- Front end of a steel tube that is driven into frozen soil at up to 200 m/s. It should be heavy, to keep weight forward.
- Tube: 39 mm outside, 32 mm inside. Its square front end is the datum.
- An instrument core inside the tube stands on the nose, 4.5 mm behind the datum. A 12 mm motor on the centre line has solder tags that reach down to that same level and must not touch.
- A thermometer, 1.5 mm across and 5 mm long, sits in the nose at radius 13.8.
- The soil pushes with up to 170 kN; -120 °C.
- Four a year.

The soil's 170 kN on a 39 mm circle is 170,000/1,195 = 142 MPa on average. The skin must also resist grit. Stainless 420 can be hardened for that, turns well beforehand, and costs far less than tungsten, though tungsten would put more weight forward. The solid nose weighs about 146 g.

The front is a plain hemisphere of 19.5 mm radius. It runs into the tube without a step, so the soil finds no edge to pull at.

Behind it a spigot 4.5 mm long enters the tube with 0.03 mm of interference. The square shoulder outside the spigot carries the tube's end. The spigot's flat back carries the core, with a well 12 mm across and 2 mm deep in its middle to clear the motor's tags. A 1.6 mm hole, 5 mm deep, takes the thermometer.

CAD program (FreeCAD, mm):

```python
"""Nose. Heights run backward from its tip; the datum, the tube's front end, is at 19.5."""

import math
import FreeCAD as App
import Part
from FreeCAD import Vector

LEAD = 0.5
DRILL_POINT = 140
FORE_R = 19.5
TUBE_IN_R = 16
NOSE_TOP, NOSE_PRESS, NOSE_WELL_R, NOSE_WELL_Z = 24, 0.03, 6, 22  # the well is no wider than the motor, so the core's whole foot stands on the nose
PROBE_D = 1.5
PROBE_L = 5
NOSE_PROBE = (13.8, 120)


def polar(r, angle):
    return r * math.cos(math.radians(angle)), r * math.sin(math.radians(angle))


def drilled(at, along, d, depth, lead=2, point=DRILL_POINT):
    """The room that a drill leaves."""
    tip = d / 2 / math.tan(math.radians(point / 2))
    hole = Part.makeCylinder(d / 2, lead + depth, at - along * lead, along)
    return hole.fuse(Part.makeCone(d / 2, 0, tip, at + along * depth, along))


UP = Vector(0, 0, 1)
DOWN = Vector(0, 0, -1)
SPIGOT_R = TUBE_IN_R + NOSE_PRESS / 2

dome = Part.makeSphere(FORE_R, Vector(0, 0, FORE_R), UP, -90, 0, 360)
spigot = Part.makeCylinder(SPIGOT_R, NOSE_TOP - LEAD - FORE_R, Vector(0, 0, FORE_R))
lead_in = Part.makeCone(SPIGOT_R, SPIGOT_R - LEAD, LEAD, Vector(0, 0, NOSE_TOP - LEAD))
well = Part.makeCylinder(NOSE_WELL_R, NOSE_TOP - NOSE_WELL_Z + 1, Vector(0, 0, NOSE_WELL_Z))

nose = dome.multiFuse([spigot, lead_in]).removeSplitter()
nose = nose.cut(well)
nose = nose.cut(drilled(Vector(*polar(*NOSE_PROBE), NOSE_TOP), DOWN, PROBE_D + 0.1, PROBE_L))

result = nose.removeSplitter()
Part.show(result)
```
